This part is the upper level of a small quadcopter and carries its two front motors. Positions are in mm from its centre, x forward.
- Motors hang below at (32.5, ±46.5). Each has four M2 threads on a 9 circle, along x and y, and a 4 mm shaft clip that turns inside the part. Thrust 1.5 N each, 17 N in a fall.
- Three M2 posts from below at (0, ±23.6) and (-24.2, 0).
- The front edge slides into two slots, 2.5 high, at y ±10 to ±13; their floors are at x 27.9.
- A video transmitter hangs below on four M2 screws on a 25.5 square, heads flush on top. It needs cooling air at its middle.
- A ring on top has two 2 mm pegs at x ±11.3.
- The propellers draw their air past the arms.
- Antennas for 2.4 and 5.8 GHz work close by.
- 300 a year, at low cost.

Stiff flat arms that let radio through point to glass epoxy; carbon would shield the antennas. FR4 sheet, 2 mm thick, is routed by a circuit-board supplier without tooling, and leaves 0.5 mm of play in the 2.5 mm slots.

Each motor pad is an 11 mm square set on its corner, so that the screws lie toward the corners. Its 4.8 mm bore clears the shaft clip by 0.4 mm all round. Two bars, 4.5 and 4.4 mm wide, run from the pad to the centre, with an open window between them for air and low mass. If one bar took all the thrust over 46.5 mm, it would see 1.5 x 46.5 / 2.93 = 24 MPa. In the fall that becomes 270 MPa, below FR4's bending strength of about 400 MPa but worth a drop test.

A 14 mm hole cools the transmitter. Its screw holes are countersunk to 3.8 mm, which leaves 1.2 mm of straight hole.

The part in FreeCAD (millimetres):

```python
"""Top plate."""

import math
import FreeCAD as App
import Part
from FreeCAD import Vector

POSTS = [(0, 23.6), (0, -23.6), (-24.2, 0)]
PLATE_T = 2
M2_CLEAR = 2.2
SUNK_D = 3.8
FRONT = (32.5, 46.5)
MOTOR_PCD = 9
PAD_W = 11
PAD_BORE = 4.8
PAD_R = 1.8
DIAMOND = 29  # half diagonal of the centre
STACK = 25.5  # standard 25.5 x 25.5 M2 board pattern
STACK_R = round(STACK / math.sqrt(2), 2)
TAB_Y, TAIL_TIP, TAIL_NECK = 26.2, (-28, 3), -19
OUTER_BAR, OUTER_BAR_W, OUTER_BAR_SET = 40, 4.4, 0.65  # sweep from y, width, and how far behind the pad's tip its edge starts
FRONT_BAR, FRONT_BAR_W, FRONT_BAR_X = 14, 4.5, 24.3
WINDOW_Y, WINDOW_END, WINDOW_R, NOSE_R = 16.5, 67.6, 0.9, 35
VENT_D = 14
SLOT_Y, SLOT_L, SLOT_W, SLOT_RELIEF = 19.2, 10.5, 2, 1.6
PEG_X = 11.3
PEG_HOLE = 2.3


def sin(degrees):
    return math.sin(math.radians(degrees))


def cos(degrees):
    return math.cos(math.radians(degrees))


def tan(degrees):
    return math.tan(math.radians(degrees))


def rounded(corners):
    """A face through (x, y, radius) corners."""
    points = [Vector(x, y, 0) for x, y, radius in corners]
    arcs = []
    for i, (x, y, radius) in enumerate(corners):
        corner = points[i]
        back = (points[i - 1] - corner).normalize()
        ahead = (points[(i + 1) % len(points)] - corner).normalize()
        half_angle = back.getAngle(ahead) / 2
        setback = radius / math.tan(half_angle)
        middle = (back + ahead).normalize() * (radius / math.sin(half_angle) - radius)
        arcs.append((corner + back * setback, corner + middle, corner + ahead * setback))
    edges = []
    for i, arc in enumerate(arcs):
        edges.append(Part.LineSegment(arcs[i - 1][2], arc[0]).toShape())
        edges.append(Part.Arc(*arc).toShape())
    return Part.Face(Part.Wire(edges))


def both_sides(half):
    """The corners of a left half, and after them those of the right."""
    return half + [(x, -y, radius) for x, y, radius in reversed(half) if y]


STACK_HOLES = [(i * STACK / 2, j * STACK / 2) for i in (1, -1) for j in (1, -1)]
MOTOR_HOLES = [(MOTOR_PCD / 2 * cos(a), MOTOR_PCD / 2 * sin(a)) for a in range(0, 360, 90)]


def outer_edge(y):
    """x of the left outer bar's rear edge."""
    return FRONT[0] - OUTER_BAR_SET - (FRONT[1] + PAD_W / math.sqrt(2) - y) * tan(OUTER_BAR)


def plate_outline():
    """Corners of the top plate's rim."""
    (x, y), tip = FRONT, PAD_W / math.sqrt(2)
    root = (y - x + FRONT_BAR_X - tip) / (1 - tan(FRONT_BAR))
    shoulder, corner = outer_edge(TAB_Y), OUTER_BAR_SET / (1 + tan(OUTER_BAR))
    half = [(FRONT_BAR_X, 0, NOSE_R), (FRONT_BAR_X + root * tan(FRONT_BAR), root, 4), (x + tip, y, PAD_R), (x - corner, y + tip + corner, PAD_R),
            (shoulder, TAB_Y, 6), (TAB_Y - DIAMOND, TAB_Y, 2), (TAIL_NECK, DIAMOND + TAIL_NECK, 8), (*TAIL_TIP, 1)]
    return both_sides(half)


def plate_window():
    """Corners of the window between the left arm's two bars."""
    front, front_slope = FRONT_BAR_X - FRONT_BAR_W / cos(FRONT_BAR), tan(FRONT_BAR)
    outer, outer_slope = outer_edge(0) + OUTER_BAR_W / cos(OUTER_BAR), tan(OUTER_BAR)

    def meets(start, slope, total):
        at = (total - start) / (1 + slope)
        return total - at, at, WINDOW_R

    return [meets(front, front_slope, DIAMOND), meets(front, front_slope, WINDOW_END), meets(outer, outer_slope, WINDOW_END),
            (outer + WINDOW_Y * outer_slope, WINDOW_Y, WINDOW_R), (DIAMOND - WINDOW_Y, WINDOW_Y, 1.5)]


def slot():
    """The left slot's face, with its corner reliefs."""
    inset = SLOT_RELIEF / 2 * cos(45)
    x, y = SLOT_L / 2, SLOT_W / 2
    flat = x - 2 * inset
    end = x - inset + math.sqrt((SLOT_RELIEF / 2) ** 2 - (y - inset) ** 2)  # where the two reliefs of an end meet

    def at(px, py):
        return Vector(px, SLOT_Y + py, 0)

    return Part.Face(Part.Wire([
        Part.LineSegment(at(-flat, y), at(flat, y)).toShape(),
        Part.Arc(at(flat, y), at(x, y), at(end, 0)).toShape(),
        Part.Arc(at(end, 0), at(x, -y), at(flat, -y)).toShape(),
        Part.LineSegment(at(flat, -y), at(-flat, -y)).toShape(),
        Part.Arc(at(-flat, -y), at(-x, -y), at(-end, 0)).toShape(),
        Part.Arc(at(-end, 0), at(-x, y), at(-flat, y)).toShape(),
    ]))


def hole(x, y, diameter):
    return Part.makeCylinder(diameter / 2, PLATE_T, Vector(x, y, 0))


up = Vector(0, 0, PLATE_T)

cutouts = [rounded(plate_window()).extrude(up), slot().extrude(up), hole(*FRONT, PAD_BORE)]
cutouts += [hole(FRONT[0] + x, FRONT[1] + y, M2_CLEAR) for x, y in MOTOR_HOLES]
cutouts += [c.mirror(Vector(0, 0, 0), Vector(0, 1, 0)) for c in cutouts]
cutouts.append(hole(0, 0, VENT_D))
cutouts += [hole(x, y, M2_CLEAR) for x, y in POSTS + [(STACK_R, 0), (-STACK_R, 0)]]
cutouts += [hole(x, 0, PEG_HOLE) for x in (PEG_X, -PEG_X)]

sink = (SUNK_D - M2_CLEAR) / 2  # depth of a 90 degree countersink
for x, y in STACK_HOLES:
    cutouts.append(Part.makeCylinder(M2_CLEAR / 2, PLATE_T - sink, Vector(x, y, 0)))
    cutouts.append(Part.makeCone(M2_CLEAR / 2, SUNK_D / 2, sink, Vector(x, y, PLATE_T - sink)))

plate = rounded(plate_outline()).extrude(up)
result = plate.cut(cutouts)
Part.show(result)
```
